Three screws on the front of a door closer set its speeds by throttling oil; all three are this piece, 150,000 a year.
Depths from the housing's front face, in mm:
- 9 across to 2.3, a cone to 3.2, then an 8 bore to 8.7.
- M5×0.5 thread to 15, but an oil passage cuts through it from 11.1 on.
- 4.5 across to 18, then a 2.5 port whose edge is at 18.6. The piston passes beyond 22.6.
- A ring in the mouth stops the stem's outward travel at 1.9.

What it must do:
- Shut fully, then open finely over three turns.
- Seal over the whole travel, against up to 90 bar.
- Stay where the fitter leaves it.
- Turn with a hexagon key.
- Work indoors in mineral oil.

Fine control comes from a slim taper. The needle narrows from 2.7 to 2.1 over 5 mm, so one turn of 0.5 mm opens the gap round it by only 0.03. Shut, it wedges in the port where it measures 2.5. The head then lies 3.4 deep, three turns inside the ring, and the tip ends at 21.9, clear of the piston.

I turn it from free-cutting brass and broach a 3 mm socket. The head is 7.9 across, with a 5.6 mm groove for an O-ring of 1.5 cord, squeezed by a fifth; its friction also holds the setting. Even three turns out, the ring lies past the mouth's cone.

At 90 bar the oil pushes the head out with 9 × 50 = 450 N. When shut, 1.7 mm of thread bears above the passage. Counting half of that as metal, the shear is 450 / (π × 4.4 × 1.7 × 0.5) = 38 MPa, which brass bears.

The model, in CadQuery:

```python
"""Valve stem. Z = 0 is the head's outer face, 3.4 inside the housing's front face when shut; the needle points into the housing, toward -Z."""

from math import cos, radians, tan
import cadquery as cq

VALVE_BORE = 8
VALVE_THREAD = 5
STEM_HEAD, STEM_RELIEF, STEM_THREAD_END, STEM_L, NEEDLE_D, NEEDLE_TIP, NEEDLE_L, STEM_AF, STEM_SOCKET = 5, 1, 10.5, 18.5, 2.7, 2.1, 5, 3, 2.5
STEM_SEAL = -4
STEM_GROOVE = 5.6
THIN_GROOVE_W = 2.2
POINT = tan(radians(31)) / 2  # length of a drill's point, in diameters


def revolved(profile):
    """A solid of revolution from (diameter, place along the axis) corners."""
    return (
        cq.Workplane("XZ")
        .polyline([(d / 2, z) for d, z in profile])
        .close()
        .revolve(360, (0, 0, 0), (0, 1, 0))
    )


def drill(d, depth):
    """A hole down from the origin that ends in a drill's point."""
    return revolved([(0, 0), (d, 0), (d, -depth), (0, -depth - POINT * d)])


def hexagon(af, z0, z1):
    return cq.Workplane("XY", origin=(0, 0, z0)).polygon(6, af / cos(radians(30))).extrude(z1 - z0)


def groove(d, z, width):
    """The ring to cut for a groove down to the diameter d, from z upward."""
    return revolved([(d, z), (d + 10, z), (d + 10, z + width), (d, z + width)])


def stem_profile():
    head, neck = VALVE_BORE - 0.1, VALVE_THREAD - 1
    return [(NEEDLE_TIP, -STEM_L), (NEEDLE_D, NEEDLE_L - STEM_L), (NEEDLE_D, -STEM_THREAD_END), (neck, -STEM_THREAD_END), (VALVE_THREAD, 0.5 - STEM_THREAD_END),
            (VALVE_THREAD, -STEM_HEAD), (head - 0.6, -STEM_HEAD), (head, 0.3 - STEM_HEAD), (head, 0)]


result = (
    revolved([(0, -STEM_L), *stem_profile(), (0, 0)])
    .cut(groove(STEM_GROOVE, STEM_SEAL, THIN_GROOVE_W))
    .cut(groove(VALVE_THREAD - 1, -STEM_HEAD - STEM_RELIEF, STEM_RELIEF))
    .cut(drill(STEM_AF, STEM_SOCKET + 0.5))
    .cut(hexagon(STEM_AF, -STEM_SOCKET, 0))
)
```
